Two upright walls carry the shoulder of a desktop robot arm, each with one servo. This is the left-hand wall; a mirror image of it is needed in the same number, 1,500 a year.

Datum: x from the waist axis (forward negative), z from the turret floor, y from the arm's middle plane.

- Servo: shaft at x −36.5, z 29.5 mm, pointing inward. Case 40.3 × 20 mm, centred at x −26.5 mm. The ears' shaft side, with a rib 1.4 mm wide and 49.5 mm long overall, rests at y 43.9 mm on the wall's outside. Ear holes: 4.4 mm, on 48 × 10 mm.
- Floor: flat, with M3 holes at x −27 and 1, y 33.5 mm.
- The servo pushes back with 1.08 N m when the arm jams.
- The servo must come off from outside with hand tools, once the centre screw that holds its shaft to the arm is out. A bent key reaches that screw between the arm's two plates.

Wall and foot stand at right angles, so one folded sheet replaces two pieces and a joint. It is 2 mm 5052-H32, which folds round a 2 mm inside radius; 6061-T6 would risk cracking there. The opposite hand uses the same laser-cut blank, folded the other way.

The foot is 48 mm long and turns 15 mm inward over the floor's holes. At 1.08 N m its two screws, 28 mm apart, take 1.08/0.028 = 39 N each. The bend is open for 16 mm in its middle.

The servo enters a 41 × 20.5 mm window from outside and is held by four M4 screws in tapped holes, so nothing behind the wall has to be held. A 50.5 × 2 mm slot receives the ribs on its ears. Above the window, 4.75 mm of plate remains at the lowest part of the top edge. The other holes and slots in the wall carry no load; one, near the top front, can take a cable tie.

The model, in FreeCAD:

```python
"""Near turret side. Outer face at y = 0, flange bent toward +y, inward. z counts from the table: the turret floor is at z = 29."""

import math
import FreeCAD as App
import Part
from FreeCAD import Vector

SHEET = 2
BEND_R = 2
EDGE_R = 1.5  # corners of outlines
M4 = 4
M3_CLEAR = 3.4
SHAFT_OFFSET = 10  # from the middle of the case toward the lead
EAR_Z = 26.6
EAR_T = 2.5
EAR_TOP = EAR_Z + EAR_T
EAR_PITCH = (48, 10)
SERVO_WINDOW, SERVO_WINDOW_R = (41, 20.5), 0.8  # standard-size servo bay
RIB_NOTCH = (50.5, 2)  # clears the ribs where a plate lies on top of the ears
HORN_T = 2
HORN_FACE = 47.5
HORN_BACK = HORN_FACE - HORN_T
SHOULDER_X, SHOULDER_Z = -36.5, 58.5
FOOT_TOP = 12
BEARING_W = 7
FOOT_SPACER_L = 6
HUB_FLANGE_T = 2
HUB_Z = FOOT_TOP + FOOT_SPACER_L
BEARING_Z = HUB_Z + HUB_FLANGE_T
FLOOR_Z = BEARING_Z + BEARING_W
FLOOR_TOP = FLOOR_Z + SHEET
FLANGE_X, FLANGE_L, FLANGE_W = -13, 48, 15
FLANGE_SCREW_PITCH, FLANGE_SCREW_Y, BEND_RELIEF_L = 28, 33.5, 16
SIDE_BEND_Z = FLOOR_TOP + SHEET + BEND_R
SIDE_OUTLINE = [(20.5, 37.5), (20.5, 56), (4.5, 77.5), (-5.5, 77.5), (-7.5, 73.5), (-34, 73.5), (-37, 77.5),
                (-56.5, 77.5), (-65.5, 50), (-65.5, 37), (-41, 37)]
SIDE_HOLES = [((-54, 72.5), M3_CLEAR), ((16.5, 53.5), 4), ((-61, 42), 4.5)]
SIDE_SLOTS = [((2.5, 68), (10.5, 58), 4), ((4.5, 40), (13, 40), 4.5)]
UPPER_GAP = 55
UPPER_IN = UPPER_GAP / 2
SHOULDER_SERVO_Y = UPPER_IN + HORN_BACK
SIDE_OUT = SHOULDER_SERVO_Y - EAR_TOP


def corners(pitch, centre=(0, 0)):
    return [(centre[0] + i * pitch[0] / 2, centre[1] + j * pitch[1] / 2) for i in (-1, 1) for j in (-1, 1)]


def corner_edges(sheet, points):
    """The edges through the thickness of a sheet lying on z = 0, at the given points."""
    return [e for e in sheet.Edges if abs(e.CenterOfMass.z - SHEET / 2) < 0.01
            and any(math.hypot(e.CenterOfMass.x - x, e.CenterOfMass.y - y) < 0.01 for x, y in points)]


CASE_MIDDLE = (-SHAFT_OFFSET, 0)
EAR_HOLES = corners(EAR_PITCH, CASE_MIDDLE)
FLANGE_SCREWS = corners((FLANGE_SCREW_PITCH, 2 * FLANGE_SCREW_Y), (FLANGE_X, 0))
SIDE_SERVO = App.Placement(Vector(SHOULDER_X, SHOULDER_Z, 0), App.Rotation(Vector(0, 0, 1), 180))


def hole(at, diameter):
    return Part.makeCylinder(diameter / 2, SHEET, Vector(at[0], at[1], 0))


def slot(start, end, width):
    a, b = Vector(start[0], start[1], 0), Vector(end[0], end[1], 0)
    along = (b - a).normalize() * (width / 2)
    across = Vector(-along.y, along.x, 0)
    outline = Part.Wire([
        Part.LineSegment(a - across, b - across).toShape(),
        Part.Arc(b - across, b + along, b + across).toShape(),
        Part.LineSegment(b + across, a + across).toShape(),
        Part.Arc(a + across, a - along, a - across).toShape(),
    ])
    return Part.Face(outline).extrude(Vector(0, 0, SHEET))


def servo_bay():
    """Window and four M4 threads for a standard-size servo whose shaft is at the origin."""
    x, y = CASE_MIDDLE
    length, width = SERVO_WINDOW
    window = Part.makeBox(length, width, SHEET, Vector(x - length / 2, y - width / 2, 0))
    window = window.makeFillet(SERVO_WINDOW_R, corner_edges(window, corners(SERVO_WINDOW, CASE_MIDDLE)))
    reach = (RIB_NOTCH[0] - RIB_NOTCH[1]) / 2
    notch = slot((x - reach, y), (x + reach, y), RIB_NOTCH[1])
    return window.multiFuse([notch] + [hole(at, M4) for at in EAR_HOLES])


def turret_side_wall():
    """The upright part of a turret side, above its bend."""
    outline = [(FLANGE_X - FLANGE_L / 2, SIDE_BEND_Z), (FLANGE_X + FLANGE_L / 2, SIDE_BEND_Z)] + SIDE_OUTLINE
    points = [Vector(x, y, 0) for x, y in outline]
    wall = Part.Face(Part.makePolygon(points + points[:1])).extrude(Vector(0, 0, SHEET))
    wall = wall.makeFillet(EDGE_R, corner_edges(wall, SIDE_OUTLINE))
    wall = wall.cut(servo_bay().transformed(SIDE_SERVO.toMatrix()))
    for at, diameter in SIDE_HOLES:
        wall = wall.cut(hole(at, diameter))
    for start, end, width in SIDE_SLOTS:
        wall = wall.cut(slot(start, end, width))
    return wall


def turret_side_flange():
    """Seen from above, with the side's outer face at y = 0."""
    outer_r = BEND_R + SHEET
    left, right = FLANGE_X - FLANGE_L / 2, FLANGE_X + FLANGE_L / 2
    flange = Part.makeBox(FLANGE_L, FLANGE_W - outer_r, SHEET, Vector(left, outer_r, 0))
    flange = flange.makeFillet(EDGE_R, corner_edges(flange, [(left, FLANGE_W), (right, FLANGE_W)]))
    for x, y in FLANGE_SCREWS:
        if y > 0:
            flange = flange.cut(hole((x, SIDE_OUT - y), M3_CLEAR))
    return flange


outer_r = BEND_R + SHEET
bend = Part.makePlane(FLANGE_L, SHEET, Vector(FLANGE_X - FLANGE_L / 2, 0, SIDE_BEND_Z))
bend = bend.revolve(Vector(0, outer_r, SIDE_BEND_Z), Vector(1, 0, 0), 90)
bend = bend.cut(Part.makeBox(BEND_RELIEF_L, 2 * outer_r, outer_r,
                             Vector(FLANGE_X - BEND_RELIEF_L / 2, -outer_r, FLOOR_TOP)))
flange = turret_side_flange().translated(Vector(0, 0, FLOOR_TOP))
upright = App.Placement(Vector(0, SHEET, 0), App.Rotation(Vector(1, 0, 0), 90))
wall = turret_side_wall().transformed(upright.toMatrix())

result = bend.multiFuse([flange, wall]).removeSplitter()
Part.show(result)
```
